Please design a holder that keeps the water bottle upright in the rear bay of a bench liquid handler. The 1 litre glass bottle stands on the base. Its body is 101 mm across and straight up to 155 mm above the base. The bottle's axis lies 63 mm behind a 2 mm steel bulkhead, to which your part is attached. The rear cover's inner face is 116.5 mm behind the same bulkhead.

A level sensor, 17 mm across, looks at the bottle from the bulkhead, 40 mm above the base and in line with the bottle's axis. Leave it free. Staff lift the bottle straight up to fill it.

The full bottle weighs about 1.6 kg. The holder never carries that weight, but a tipped instrument can lean the bottle on it with 16 N. Expect spilt water and wiping with 70% ethanol. We need 200 a year.

The bottle needs a guide against tipping, not a shelf. I bend one piece of 2 mm DC01 steel into an angle and powder-coat it white against water and ethanol. At 200 a year, laser and brake need no tool of their own.

The collar lies 145 mm above the base, 10 mm below the end of the straight body. Its hole is 104 mm, which leaves 1.5 mm all round. A closed ring won't fit: the hole would end 115 mm behind the bulkhead, 1.5 mm from the cover. So the collar stops at 95 mm and stays open at the back. The mouth is 82 mm wide, so the 101 mm bottle can't slip out.

The upright leg ends 65 mm above the base, clear of the sensor. Its two screws sit 54 mm either side of the axis, where a key passes the bottle. A lean of 16 N, 59 mm above them, gives 16 x 59 / (115 x 2² / 6) = 12 MPa.

CAD program (OpenSCAD, mm):

```openscad
// Caddy. Origin on the bench, under the middle of the cabinet's front face; y runs to the rear, z up.
// The base that the bottle stands on is at z = 45, the bulkhead's rear face at y = 598.

$fn = 96;
eps = 0.1;

CLEAR_4 = 4.5;

FRAME_T = 2;
BEND_R = 2;
REAR_Y = 596;
BOTTLE_X = -140;
BOTTLE_Y = 661;
BOTTLE_D = 104;
CADDY_Z = [110, 190];
CADDY_W = 124;
CADDY_H = 95;
CADDY_SCREWS = [for (side = [-1, 1]) [BOTTLE_X + side * 54, 130]];

function arc(centre, r, from, to, n = 24) =
    [for (i = [0 : n]) let (a = from + (to - from) * i / n)
        centre + r * [cos(a), sin(a)]];

// Bent sheet seen from the side: back face on x = 0, y is height.
module section(zs, depth, t) {
    bend = [BEND_R + t, zs[1] - BEND_R - t];
    polygon(concat(
        [[0, zs[0]]],
        arc(bend, BEND_R + t, 180, 90),
        [[depth, zs[1]], [depth, zs[1] - t]],
        arc(bend, BEND_R, 90, 180),
        [[t, zs[0]]]
    ));
}

module caddy() {  // takes a 1 litre GL45 bottle
    difference() {
        translate([BOTTLE_X - CADDY_W / 2, REAR_Y + FRAME_T, 0])
            rotate([90, 0, 90])
                linear_extrude(CADDY_W)
                    section(CADDY_Z, CADDY_H, FRAME_T);

        translate([BOTTLE_X, BOTTLE_Y, CADDY_Z[0] - eps])
            cylinder(d = BOTTLE_D, h = CADDY_Z[1] - CADDY_Z[0] + 2 * eps, $fn = 288);

        for (s = CADDY_SCREWS)
            translate([s[0], REAR_Y + FRAME_T - eps, s[1]])
                rotate([-90, 0, 0])
                    cylinder(d = CLEAR_4, h = FRAME_T + 2 * eps);
    }
}

caddy();
```
